Between a removable panel of 718 x 1,266 mm and its steel seat, clean air at 375 Pa must not leak out. From the panel's centre, the side seats run from 330 to 360 mm, and the seats above and below begin 609 mm away and run beyond the panel's edge. Ten M5 screws sit at ±344 mm across, at heights of 0, ±290 and ±580 mm; each passes a spacer washer 10 mm across and 2 mm thick that sets the gap. There are no screws along the top and bottom edges, only a stiffener across the panel about 590 mm below the centre and another 575 mm above it. Along the sides, an upright stiffener 325 mm to either side of the centre holds the panel's edge down between the screws. The panel comes off once or twice a year. Two per unit make 600 a year.

A 2 mm gap and a thin panel call for soft foam. I take closed-cell foam 3 mm thick, squeezed by a third, which pushes back with some 15 kPa. It is die-cut in one piece, so there are no corner joints to leak.

The frame is 716 x 1,244 mm. Its sides are 26 mm wide, which leaves 7 and 9 mm of foam beside each 10 mm hole for the spacers. The ends are only 12 mm wide. No screw holds the panel there, and a narrow strip pushes with just 0.18 N per mm of edge. Their inner edge lies 610 mm from the centre, 1 mm inside the seat's edge and as near the stiffeners as the seat allows. The whole gasket has 79,800 mm² and needs 1,200 N, or 120 N a screw.

The part in CadQuery (millimetres):

```python
"""Nozzle gasket."""

import cadquery as cq

BAY = 360
PANEL_GAP = 1
PANEL_FOAM = 3
FOAM_R = 3
FOAM_HOLE = 10
LOW_SEAM, HIGH_SEAM = 567, 1835
PANEL_W = 2 * (BAY - PANEL_GAP)
NOZZLE_PANEL = (LOW_SEAM + PANEL_GAP, HIGH_SEAM - PANEL_GAP)
PANEL_SCREW_Y = 344
NOZZLE_SCREWS = [(s * PANEL_SCREW_Y, 621 + 290 * k) for s in (-1, 1) for k in range(5)]
NOZZLE_FOAM = (26, 12, 11)  # a panel's gasket: its widths, and how far it keeps from the upper and lower edge


def flat(size, t, radius):
    """A flat plate with round corners."""
    return (
        cq.Workplane("XY")
        .box(*size, t, centered=(True, True, False))
        .edges("|Z")
        .fillet(radius)
    )


def middle(span):
    return sum(span) / 2


def on_panel(span, points):
    return [(y, z - middle(span)) for y, z in points]


span = NOZZLE_PANEL
side, end, margin = NOZZLE_FOAM
screws = NOZZLE_SCREWS

size = (PANEL_W - 2 * PANEL_GAP, span[1] - span[0] - 2 * margin)
window = flat((size[0] - 2 * side, size[1] - 2 * end), PANEL_FOAM, FOAM_R)
holes = (
    cq.Workplane("XY")
    .pushPoints(on_panel(span, screws))
    .circle(FOAM_HOLE / 2)
    .extrude(PANEL_FOAM)
)

result = flat(size, PANEL_FOAM, FOAM_R).cut(window).cut(holes)
```
